A gripper's fork swings through 53.5° on this shaft, a few times a minute in dusty air. Positions run along the axis from midway between its bearings.

Two ball bearings of 20 bore sit at ±115. Their inner rings reach 9 outward, and their grub screws bear on the shaft at ±100.5. Two fork arms, 20 thick, with 20 bores and 6 mm keyways, sit at ±80 and must point the same way. A crank at -185.5 is gripped by a keyless bush that covers -175.5 to -205 and squeezes the shaft hard over the crank's 20 mm width.

The crank rod pushes with up to 1,178 N across the shaft, on a lever of up to 100 mm. Bearings and arms are threaded on from the ends. We build 80 a year.

Ground, hard-chromed shafting already has the diameter and finish that bearings and bush want, so only its ends and seats need work. It is faced to 340 long, from -210 to +130, a few millimetres past the bush and the far bearing.

The crank overhangs its bearing by 70.5, so a stall bends the shaft with 83 N m. About 75 of that reaches the first keyseat, where it gives some 117 MPa. With 118 N m of torsion the combined stress is about 185 MPa, which shaft steel takes at 20 mm.

Two keyseats, 6 x 25 and 3.5 deep, are milled in one line, so the arms can't differ in angle. In the same line are two flats, 1 deep, where one grub screw of each bearing stands; it can't slip, and its burr stays below the ground surface.

The ends have 14 mm bores, 10 and 20 deep. They stop short of the bush's grip and the keyseats.

The part in OpenSCAD (millimetres):

```openscad
// Shaft. Along y, bored at both ends, with the keyseats and flats in one line.

$fn = 96;

RAIL_Y = 115;
SHAFT_D = 20;
SHAFT_BORE = 14;
SHAFT_PLAY = 0.02;
SHAFT_FROM = -210;
SHAFT_TO = 130;
SHAFT_BORE_DEEP = [10, 20];  // the end bores stop short of the keyless bush's grip and the keyseats
FLAT_DEEP = 1;  // one grub screw of each bearing stands in a flat
FLAT_L = 5;
KEY = 6;
KEY_L = 25;
KEY_IN_SHAFT = 3.5;
GRUB_AT = 14.5;
FLAT_Y = RAIL_Y - GRUB_AT;
ARM_Y = 80;

radius = (SHAFT_D - SHAFT_PLAY) / 2;
bore = SHAFT_BORE / 2;
point = bore * tan(20);
near = SHAFT_BORE_DEEP[0];
far = SHAFT_BORE_DEEP[1];

module slot(length, width) {
    hull()
        for (side = [-1, 1])
            translate([side * (length - width) / 2, 0])
                circle(d = width);
}

module shaft() {
    difference() {
        rotate([-90, 0, 0])
            rotate_extrude()
                polygon([
                    [0, SHAFT_FROM + near + point], [bore, SHAFT_FROM + near],
                    [bore, SHAFT_FROM], [radius - 1, SHAFT_FROM], [radius, SHAFT_FROM + 1],
                    [radius, SHAFT_TO - 1], [radius - 1, SHAFT_TO], [bore, SHAFT_TO],
                    [bore, SHAFT_TO - far], [0, SHAFT_TO - far - point]
                ]);

        for (y = [ARM_Y, -ARM_Y])
            translate([-SHAFT_D / 2, y, 0])
                rotate([90, 0, 90])
                    linear_extrude(KEY_IN_SHAFT)
                        slot(KEY_L, KEY);

        for (y = [FLAT_Y, -FLAT_Y])
            translate([-SHAFT_D / 2, y, 0])
                cube([2 * FLAT_DEEP, FLAT_L, SHAFT_D], center = true);
    }
}

shaft();
```
